Design the lid of a ham press, a pot in which a spring presses meat as it cooks.

- Datum: the pot's axis and the top of its rim. The rim is 107 mm across, with two opposite wings 113 mm across, cut off straight at 39.5 mm each side of their middle line.
- The rim's edge is turned down to 1.3 mm below the top. Under each wing it carries a round tooth, 0.8 mm high and 10 mm wide, 18 mm from the middle line, and on the same side a stop that slopes down 2 in 7 from 7 mm out toward the middle.
- The lid goes on straight and locks clockwise; the teeth must hold it.
- A spring, 87.5 to 93.5 mm in diameter, pushes it up with 6 to 58 N. Proof load 190 N.
- A handle strip stands on top, on two feet 14 mm wide, 28 to 35 mm from the axis. Its underside is 19 mm above the lid's flat top; fingers need 25 mm.
- A 3.8 mm thermometer stem passes down the axis and needs guiding.
- Steam must escape. Hot, salty, dishwasher. Yearly need: 50,000.

The lid has to hook under the wings, yet drop past them, so it carries two hemmed tabs. They reach in to 108 mm diameter, 0.5 mm clear of the rim's narrow part. It is 1 mm 304 stainless, pressed, trimmed and pierced, with the tabs curled over a spacer, then polished and passivated.

The tabs lie 2.5 mm below the lid's underside. With a 1.3 mm lip, that leaves 1.2 mm to push down, enough to clear the 0.8 mm teeth. The spring lifts the lid by the same 1.2 mm, and steam leaves there. A pocket 10.5 mm wide in each tab takes the tooth.

Each leading end hangs 2 mm lower over 7 mm, to catch a lid that isn't fully down and to meet the stop's slope. The other end finishes at a relief notch, so the fold doesn't tear the skirt. That notch's corners are the weak spot under proof load.

A dish 6 mm deep gives the fingers 25 mm. Its floor has a 4.2 mm hole for the stem.

CAD program (FreeCAD, mm):

```python
"""Lid, with its flat underside at z = 0: when locked, 1.2 mm above the top of the pot's rim.

The bridge is the handle strip. Seen from above, it lies 30 degrees anticlockwise from +x.
"""

from math import asin, atan2, cos, degrees, pi, radians, sin, tan

import FreeCAD as App
import Part
from FreeCAD import Vector

BORE = 100
WING_D = 113
WING_ANGLE = -82  # from the bridge to the middle of a wing
TOOTH_Y = 18
LID_D, LID_T, LID_EDGE_R, SKIRT_DEPTH = 117, 1, 1, 2
DISH_D, DISH_R = 47, 4
DISH_DEPTH, DISH_FLOOR_D = 6, 37  # room for the fingers under the bridge
NOTCH_W, NOTCH_TOP, NOTCH_R, NOTCH_FLARE = 16, 0.5, 0.8, 25  # four reliefs in the skirt
NOTCH_ANGLE = -30  # from the bridge to the first of them
TAB_GAP = 2.5  # two tabs are hemmed under the wings, each from a wing's middle to a notch, up against the lip
TAB_D, TAB_R, TAB_CORNER_R = 108, 1, 1
RAMP_H, RAMP_L, RAMP_R = 2, 7, 5  # a tab's leading end hangs lower, to draw a tilted lid home
POCKET_D, POCKET_W, POCKET_R = 114, 10.5, 0.5  # in each tab, takes the tooth
GUIDE_D = 4.2  # in bridge and lid, for the standard 3.8 (0.15 inch) stem of a pocket thermometer
TAB_ANGLE = WING_ANGLE - NOTCH_ANGLE
TAB_L = -WING_D / 2 * sin(radians(TAB_ANGLE))  # seen from the side
NOTCH = [(NOTCH_W / 2, -NOTCH_TOP - NOTCH_W), (NOTCH_W / 2, -NOTCH_TOP), (-NOTCH_W / 2, -NOTCH_TOP),
         (-NOTCH_W / 2 - NOTCH_W * tan(radians(NOTCH_FLARE)), -NOTCH_TOP - NOTCH_W)]

ORIGIN = Vector(0, 0, 0)
X_AXIS = Vector(1, 0, 0)
Z_AXIS = Vector(0, 0, 1)


def around(centre, radius, angle):
    """The point on a circle at an angle from the top, clockwise."""
    return Vector(centre[0] + radius * sin(angle), 0, centre[1] + radius * cos(angle))


def bend(centre, radius, start, end):
    """Start, middle and end of an arc."""
    return [around(centre, radius, angle) for angle in (start, (start + end) / 2, end)]


def prism(points, x, length):
    """A polygon of (y, z) points at x, extruded along +x."""
    corners = [Vector(x, y, z) for y, z in points]
    return Part.Face(Part.makePolygon(corners + corners[:1])).extrude(X_AXIS * length)


def edges_along(shape, axis):
    """The straight edges parallel to an axis."""
    return [e for e in shape.Edges
            if isinstance(e.Curve, Part.Line) and e.Curve.Direction.cross(axis).Length < 1e-5]


def lid_sheet():
    """The dished lid with its skirt and guide hole, a sheet of one thickness."""
    slope = atan2(DISH_DEPTH, (DISH_D - DISH_FLOOR_D) / 2)
    floor_r = DISH_R + LID_T
    # centres of the bends, from the dish floor to the skirt
    floor = (DISH_FLOOR_D / 2 - floor_r * tan(slope / 2), floor_r - DISH_DEPTH)
    brim = (DISH_D / 2 + DISH_R * tan(slope / 2), -DISH_R)
    edge = (LID_D / 2 - LID_T - LID_EDGE_R, -LID_EDGE_R)
    outline = [
        # underside, outwards
        [Vector(GUIDE_D / 2, 0, -DISH_DEPTH)],
        bend(floor, floor_r, pi, pi - slope),
        bend(brim, DISH_R, -slope, 0),
        bend(edge, LID_EDGE_R, 0, pi / 2),
        [Vector(LID_D / 2 - LID_T, 0, -SKIRT_DEPTH)],
        # upper side, inwards
        [Vector(LID_D / 2, 0, -SKIRT_DEPTH)],
        bend(edge, LID_EDGE_R + LID_T, pi / 2, 0),
        bend(brim, DISH_R + LID_T, 0, -slope),
        bend(floor, floor_r - LID_T, pi - slope, pi),
        [Vector(GUIDE_D / 2, 0, LID_T - DISH_DEPTH)],
    ]
    edges = []
    for previous, section in zip(outline[-1:] + outline[:-1], outline):
        edges.append(Part.LineSegment(previous[-1], section[0]).toShape())
        if len(section) == 3:
            edges.append(Part.Arc(*section).toShape())
    return Part.Face(Part.Wire(edges)).revolve(ORIGIN, Z_AXIS, 360)


def tab_block(outset):
    """The room inside a tab, or to so far outside it."""
    z = -TAB_GAP - outset
    # the cylinder's seam is turned away from the tab
    cylinder = Part.makeCylinder(
        LID_D / 2 - LID_T + outset, LID_D, Vector(0, 0, -LID_D / 2)
    ).rotated(ORIGIN, Z_AXIS, 180)
    block = prism(
        [(-RAMP_L, 0), (-RAMP_L, z - 2 * RAMP_H), (RAMP_L, z), (TAB_L, z), (TAB_L, 0)], 0, LID_D
    )
    ramp_end = Vector(LID_D / 2, RAMP_L, z)
    crease = min(block.Edges, key=lambda e: e.CenterOfMass.distanceToPoint(ramp_end))
    block = block.makeFillet(RAMP_R, [crease]).common(cylinder)
    # the rim, below the round side
    rim = [e for e in block.Edges
           if not isinstance(e.Curve, Part.Line) and e.CenterOfMass.x > 1 and e.CenterOfMass.z < -LID_T]
    return block.makeFillet(TAB_R + outset, rim)


def hemmed_tab():
    """A tab with its ramp and pocket, below the lid's rounded edge."""
    room = Part.makeBox(LID_D, LID_D, LID_D, Vector(0, 0, -LID_EDGE_R - LID_D))
    pocket = Part.makeBox(
        POCKET_W, POCKET_W, 2 * TAB_GAP, Vector(POCKET_D / 2 - POCKET_W, -POCKET_W / 2, -2 * TAB_GAP)
    )
    pocket = pocket.makeFillet(POCKET_R, edges_along(pocket, Z_AXIS))
    pocket = pocket.rotated(ORIGIN, Z_AXIS, degrees(asin(2 * TOOTH_Y / WING_D)))
    tab = tab_block(LID_T).cut(tab_block(0)).common(room)
    tab = tab.cut(Part.makeCylinder(TAB_D / 2, 2 * LID_D, Vector(0, 0, -LID_D)))
    corner = min(edges_along(tab, Z_AXIS), key=lambda e: e.CenterOfMass.z)
    return tab.makeFillet(TAB_CORNER_R, [corner]).cut(pocket)


notches = prism(NOTCH, BORE / 2, LID_D - BORE)
notches = notches.makeFillet(NOTCH_R, edges_along(notches, X_AXIS))
notches = notches.fuse(notches.mirror(ORIGIN, Vector(1, -1, 0)))
notches = notches.fuse(notches.mirror(ORIGIN, Vector(1, 1, 0)))

lid = lid_sheet()
tab = hemmed_tab()
skirt = Part.makeBox(LID_D, TAB_L, SKIRT_DEPTH, Vector(DISH_D / 2, 0, -LID_EDGE_R - SKIRT_DEPTH))
for angle in (TAB_ANGLE, TAB_ANGLE + 180):  # the tabs take the skirt's place
    lid = lid.cut(skirt.rotated(ORIGIN, Z_AXIS, angle))
    lid = lid.fuse(tab.rotated(ORIGIN, Z_AXIS, angle))

result = lid.cut(notches).removeSplitter()
Part.show(result)
```
